Jars and brushes stand on this panel, at the top of a wheeled cabinet; it also ties the cabinet's uprights together.

Datum: middle of the underside, x across, y to the back.
- Side panels: inner faces at x ±327, with 8 mm dowel holes at y ±112 and screw holes at y ±160, all 9 mm up.
- Upright below at x = 0: dowel holes at y ±112, 5 mm pilots at y ±160.
- Two dividers above at x ±125: 5 mm pilots at y ±160 in their lower edges.
- Two 18 mm walls stand on it, centred on y ±219.
- Back sheet, 3 mm, front face at y = 216, rises 5 mm above the datum.
- All screws are 7 x 50 with 10 mm countersunk heads.
- Load: 140 N with the parts above it.
- Paint water gets spilt on it.

2,000 are needed each year.

I cut it from 18 mm MDF, 654 x 456 mm, and seal it against spilt water. The upright in the middle halves the span, so 140 N hardly bends it. The thickness comes from the ends, where 7 mm screws run into the edge and leave 5.5 mm of board on each side.

Screws pass through it in both directions. Two go down into the upright, with their heads sunk in the top so that jars stand flat. Four go up into the dividers, with their heads sunk in the underside, so the floor hangs from the dividers as well.

The groove for the back sheet is 3.5 mm wide and 6 mm deep, which leaves 12 mm above it and 1 mm over the sheet's edge. It runs out at both ends, so the sheet can carry on into the sides. The end holes are 21 mm deep for dowels and 35 mm for screws. The long edges are rounded to 1.5 mm.

CAD program (FreeCAD, mm):

```python
"""Well floor."""

import FreeCAD as App
import Part
from FreeCAD import Vector

WIDTH = 690
DEPTH = 460
BOARD = 18
DIVIDER_X = 125
EDGE_R = 1.5  # on the edges that a hand meets
SETBACK = 2  # of the inner panels behind the edges of the sides
BACK, BACK_Y, BACK_PLAY, GROOVE_DEPTH = 3, 216, 0.5, 6  # the back, its front face and its groove
INNER = WIDTH - 2 * BOARD
WELL_DEPTH = DEPTH - 2 * SETBACK
GROOVE = BACK + BACK_PLAY
SCREW_YS = (-160, 160)
SCREW_D, SCREW_LENGTH, SCREW_HEAD, SCREW_PILOT = 7, 50, 10, 5  # confirmat 7 x 50
DOWEL_D, DOWEL_LENGTH, DOWEL_IN_FACE = 8, 30, 11
DOWEL_YS = (-112, 112)
FACE_BORE, EDGE_BORE = DOWEL_IN_FACE + 1, DOWEL_LENGTH - DOWEL_IN_FACE + 2
DRILL_POINT = 0.3  # length of a 118 degree point, in diameters
PILOT_DEPTH = SCREW_LENGTH - BOARD + 3
BOTH = (-1, 1)


def drill(body, ys, d, depth):
    """Blind holes in both end edges, which end in the drill's point."""
    for y in ys:
        for s in BOTH:
            inward = Vector(-s, 0, 0)
            start = Vector(s * INNER / 2, y, BOARD / 2)
            bit = Part.makeCylinder(d / 2, depth, start, inward)
            point = Part.makeCone(d / 2, 0, DRILL_POINT * d, start + inward * depth, inward)
            body = body.cut(bit.fuse(point))
    return body


def countersunk(start, direction):
    """Screw hole through the board, with a 90 degree countersink at its start."""
    hole = Part.makeCylinder((SCREW_D + 0.2) / 2, BOARD, start, direction)
    head = Part.makeCone(SCREW_HEAD / 2, 0, SCREW_HEAD / 2, start, direction)
    return hole.fuse(head)


floor = Part.makeBox(INNER, WELL_DEPTH, BOARD, Vector(-INNER / 2, -WELL_DEPTH / 2, 0))
floor = floor.makeFillet(EDGE_R, [e for e in floor.Edges if e.BoundBox.XLength > INNER / 2])

# The groove for the back
groove = Part.makeBox(INNER, GROOVE, GROOVE_DEPTH, Vector(-INNER / 2, BACK_Y, 0))
floor = floor.cut(groove)

for y in DOWEL_YS:
    floor = floor.cut(Part.makeCylinder(DOWEL_D / 2, FACE_BORE, Vector(0, y, 0)))

for y in SCREW_YS:
    floor = floor.cut(countersunk(Vector(0, y, BOARD), Vector(0, 0, -1)))
    for s in BOTH:
        # it hangs from the dividers
        floor = floor.cut(countersunk(Vector(s * DIVIDER_X, y, 0), Vector(0, 0, 1)))

floor = drill(floor, DOWEL_YS, DOWEL_D, EDGE_BORE)
floor = drill(floor, SCREW_YS, SCREW_PILOT, PILOT_DEPTH)

result = floor
Part.show(result)
```
